A mobile robot's base has two horizontal plates. This part joins them near the edge and gives an upright cover something to screw to.

- Datum: top of the lower plate, on the part's upright axis. The upper plate's underside is at 144 mm.
- Each plate has one hole on the axis for an M5 screw, which reaches 12 mm past the plate.
- The cover is 3 mm sheet. Its inner face is 10 mm from the axis, with M4 screw holes on the centre line at heights of 26 and 120 mm.
- Room: 11 mm to either side of the axis, and 30 mm back from the cover.
- Load: 500 N downward, as if one part took the whole deck load.
- The cover is removed for service, so its threads are used repeatedly.
- 7,200 a year.

The part is a straight strut with a flat face toward the cover, so square bar does the job without milling. I use 20 × 20 mm 6061-T6 aluminium, sawn to 144 mm. Half its width puts the face exactly 10 mm from the axis.

Each end has an M5 thread 14 mm deep, for 12 mm of screw. The two M4 cross threads go right through, so there is no blind hole to collect chips, and a cover screw has up to 20 mm of metal to grip. The end holes finish about 18 mm deep with their drill points. That leaves at least 4 mm to the nearer cross hole.

Strength is no issue: at a cross hole 320 mm² remain, and 500 / 320 = 1.6 MPa. All holes are drilled and tapped in one jig.

CAD program (CadQuery, mm):

```python
"""Side bar. Joins the plates, and takes the cover's screws."""

import math
import cadquery as cq

SKIRT_SCREW_Z = (62, 156)
FLOOR_TOP, MID_LOW = 36, 180
BAR = 20
PITCH = {3: 0.5, 4: 0.7, 5: 0.8, 6: 1.0}
THREAD_DEPTH = {4: 12, 5: 14, 6: 16}


def tan(degrees):
    return math.tan(math.radians(degrees))


def tapped(size, depth=None):
    """A blind thread down from the origin, with its tap drill's point."""
    depth = depth or THREAD_DEPTH[size]
    core = (size - PITCH[size]) / 2
    drilled = depth + 3 * PITCH[size]
    return (
        cq.Workplane("XZ")
        .polyline([
            (0, 0),
            (size / 2, 0),
            (size / 2, -depth),
            (core, -depth),
            (core, -drilled),
            (0, -drilled - core / tan(59)),
        ])
        .close()
        .revolve(360, (0, 0, 0), (0, 1, 0))
    )


screw_holes = (
    cq.Workplane("YZ")
    .pushPoints([(0, z - FLOOR_TOP) for z in SKIRT_SCREW_Z])
    .circle(4 / 2)
    .extrude(BAR, both=True)
)

bar = (
    cq.Workplane("XY")
    .box(BAR, BAR, MID_LOW - FLOOR_TOP, centered=(True, True, False))
    .cut(tapped(5).translate((0, 0, MID_LOW - FLOOR_TOP)))
    .cut(tapped(5).rotate((0, 0, 0), (1, 0, 0), 180))
    .cut(screw_holes)
)

result = bar
```
